- Connects an ultra-high-vacuum chamber to its roughing line, as a side branch at right angles to the chamber.
- Datum: the chamber's vertical axis, at the height of the branch.
- The chamber is a stainless tube of 101.6 mm outside diameter, with a round opening of 47.6 mm toward the branch.
- At the far end a stainless DN50 knife-edge flange has its sealing face 118 mm from the datum. Its socket is 50.9 mm in diameter, with a shoulder 110 mm from the datum; beyond that its bore is 47.6 mm.
- The branch alone carries the roughing line: about 5.5 kg, centred some 260 mm from the datum (estimate).
- Vacuum of 1e-9 mbar inside, air outside, bakes at 150 °C. No trapped pockets on the vacuum side.
- 40 pieces a year.

Standard vacuum tube in 304L, 50.8 x 1.6 mm, fits the flange's socket, and its 47.6 mm bore runs level with both the flange and the chamber's opening. It needs only a saw cut at one end and a milled saddle at the other. The low-carbon grade suits welding.

The saddle has the chamber's own 101.6 mm diameter and sits on the outside of the wall, so nothing stands into the chamber. The tube is therefore about 66 mm long at its sides, where it reaches round the chamber, and 59 mm along the chamber's length. The square end stops on the flange's shoulder. Both seams are welded from the vacuum side, which leaves no gap there to hold gas.

The wall is ample. The line's 54 N acts about 209 mm from the saddle, which is 11.3 N·m; over a section modulus of 2,950 mm³ that makes 4 MPa. Air pressure adds about 0.1 x 24.6 / 1.6 = 1.5 MPa.

CAD program (OpenSCAD, mm):

```openscad
// Port tube. The origin is the brief's datum, but Z runs out along the branch and the chamber's axis lies along Y.

$fn = 192;
eps = 0.01;

cf50_thick = 16;
tube_d = 50.8;
tube_wall = 1.6;
run_d = 101.6;
port_reach = 118;

bore = tube_d - 2 * tube_wall;
reach = port_reach - cf50_thick / 2;
start = sqrt(pow(run_d, 2) - pow(bore, 2)) / 2 - tube_wall;

difference() {
    translate([0, 0, start])
        cylinder(d = tube_d, h = reach - start);
    cylinder(d = bore, h = reach + eps);
    rotate([90, 0, 0])
        cylinder(d = run_d, h = 2 * tube_d, center = true);
}
```
